At the bottom of a ball launcher's hopper a turning disc must pick single tennis balls from a pile of 150 and sweep them over a fixed deck to a drop hole.

Heights are from the deck's top, radii from the disc's axis. Balls measure 65.4 to 68.6 mm. The drop hole is centred at 68 mm radius. The hub offers a seat at 25 mm height, a 19.9 mm pilot 10 mm high, and four M4 threads on a 40 mm circle. The housing's round opening is 226 mm; behind the drop hole a notch 90 mm wide widens it to 132 mm from the axis. A wire roof over the hole has its underside at 72 mm. An optical sensor looks up at 106 mm radius and must count every ball position. Four soft rubber stirrers, 15 mm across and 20 high, each have an M4 stud 10 mm long.

The drive can push with 7 N m. Sun and clay dust; 300 a year.

Four pockets on the 68 mm radius are as many as fit with sound webs: 24 mm stays between neighbours, so each quarter turn gives a ball. A pocket of 72 mm lets the largest ball drop in with 3.4 mm to spare and never takes two. Its upper edge is bevelled 2.5 mm so balls roll in.

At 20 mm thick the disc spans 25 to 45 mm above the deck. A ball's middle is at about 33, so the disc pushes it squarely instead of climbing over it or wedging it down. With stirrers the top is at 65 mm, 7 mm under the wire.

The 218 mm diameter leaves 4 mm to the housing's round opening, too little for a ball to catch, and 23 to 28 mm at its notch, less than half a ball. Four notches in the rim, between the pockets, pass the sensor. The stirrers' threads lie there too, at 88 mm radius.

Acetal slides on felt and needs no coating, but it must be a UV-stabilised grade: plain acetal chalks and cracks in the sun. Everything is milled in one set-up from 20 mm plate; 300 a year wouldn't repay a mould.

The part in CadQuery (millimetres):

```python
"""Feed disc. Its underside is z = 0, 25 above the deck's top."""

import math
import cadquery as cq


def sin(degrees):
    return math.sin(math.radians(degrees))


def cos(degrees):
    return math.cos(math.radians(degrees))


def polar(radius, degrees, about=(0, 0)):
    return about[0] + radius * cos(degrees), about[1] + radius * sin(degrees)


clear = {2.5: 2.9, 3: 3.4, 4: 4.5, 5: 5.5, 6: 6.6, 8: 8.5}
thread_pitch = {2.5: 0.45, 3: 0.5, 4: 0.7, 5: 0.8, 6: 1, 8: 1.25}
tap_depth = 13
disc_d = 218
disc_t = 20
pocket_d, pocket_r, pocket_edge = 72, 68, 2.5
pockets = [polar(pocket_r, a) for a in range(0, 360, 90)]
notch_r = 9
notches = [polar(disc_d / 2 + 3, a) for a in range(45, 360, 90)]  # the index sensor looks through them, outside the pockets' path
feed_pilot = (20, 10)
feed_screws = [polar(20, a) for a in range(45, 360, 90)]
fingers = [polar(88, a) for a in range(45, 360, 90)]


def tapped(body, z, places, d, depth):
    """Blind tapped holes into the face at height z: the thread, and the tap drill's deeper hole with its point."""
    core, deep = (d - thread_pitch[d]) / 2, depth + 2 * thread_pitch[d]
    hole = (
        cq.Workplane("XZ")
        .polyline([(0, 0), (d / 2, 0), (d / 2, -depth), (core, -depth), (core, -deep), (0, -deep - 0.6 * core)])
        .close()
        .revolve(360, (0, 0, 0), (0, 1, 0))
    )
    for x, y in places:
        body = body.cut(hole.translate((x, y, z)))
    return body


def notch_corner(edge):
    x, y, _ = edge.Center().toTuple()
    return math.hypot(x, y) > disc_d / 2 - 0.01 and min(math.dist((x, y), p) for p in notches) < notch_r + 0.01


disc = (
    cq.Workplane("XY")
    .circle(disc_d / 2)
    .extrude(disc_t)
    .cut(cq.Workplane("XY").pushPoints(notches).circle(notch_r).extrude(disc_t))
    .edges("|Z")
    .filter(notch_corner)
    .fillet(3)
)
disc = (
    disc.faces(">Z")
    .workplane(origin=(0, 0, disc_t))
    .pushPoints(pockets)
    .cskHole(pocket_d, pocket_d + 2 * pocket_edge, 90)
    .pushPoints([(0, 0)])
    .hole(feed_pilot[0])
    .pushPoints(feed_screws)
    .hole(clear[4])
)
disc = tapped(disc, disc_t, fingers, 4, tap_depth)

result = disc
```
